This piece joins the turning axis of a vacuum lifter to its tilt linkage. All positions are from the spindle's axis, seen from the front.

- In front: a horizontal spindle with a 44 mm spigot that enters your piece, and a 56 mm collar that bears on its front face.
- 70 mm to the right, level with the axis: the guide of a spring latch. Its 30 mm nose passes through, and its 34 mm shoulder bears on the rear face.
- Behind: a 12 mm steel plate on edge, upright in the middle plane, joined from 50 mm below the axis to the top of your piece.

Everything is welded. Hoses on the turning frame pass outside a radius of 97 mm, so stay within it.

The 320 kg pane hangs about 130 mm in front and bends the joint with roughly 400 N m. The latch takes 2.3 kN, up or down. One per lifter, 400 a year.

Three welded pieces stand square to this one, and a flat plate gives each a face or a hole. It is laser-cut from 12 mm S355, which welds well and needs no bending or machining.

The main body is 72 × 116 mm and taller than wide, because the pane's moment acts up and down. The plate on edge behind crosses the spindle's hole and takes that bending in its own plane, so this piece does not have to bend alone.

An ear reaches out to 94 mm on the right for the latch guide. It tapers from the full height of the body, and 32.7 mm of metal remains between the two holes to carry the latch's 2.3 kN. With 20 mm corners the ear stays within a radius of 95 mm, inside the hoses' path.

The holes are 44.3 and 30.3 mm, 0.3 mm over the spigot and the guide's nose, so both drop in and can be set in a jig before welding.

CAD program (CadQuery, mm):

```python
"""Yoke plate."""

import cadquery as cq

INDEX_R = 70
SPINDLE_SPIGOT_D = 44
WELD_PLAY = 0.3  # between pieces that are welded
YOKE_T, YOKE_W, YOKE_H, YOKE_EAR = 12, 72, 116, 24
INDEX_GUIDE_NOSE_D = 30

x, y, ear = YOKE_W / 2, YOKE_H / 2, INDEX_R + YOKE_EAR
plate = (
    cq.Workplane("XY")
    .polyline([(-x, -y), (x, -y), (ear, 2 - YOKE_EAR), (ear, YOKE_EAR - 2), (x, y), (-x, y)])
    .close()
    .extrude(YOKE_T)
    .edges("|Z and (not(<X or >X))").fillet(10)
    .edges("|Z and <X").fillet(6)
    .edges("|Z and >X").fillet(20)
    .faces(">Z").workplane(origin=(0, 0, 0))
    .hole(SPINDLE_SPIGOT_D + WELD_PLAY)
    .pushPoints([(INDEX_R, 0)])
    .hole(INDEX_GUIDE_NOSE_D + WELD_PLAY)
)

result = plate
```
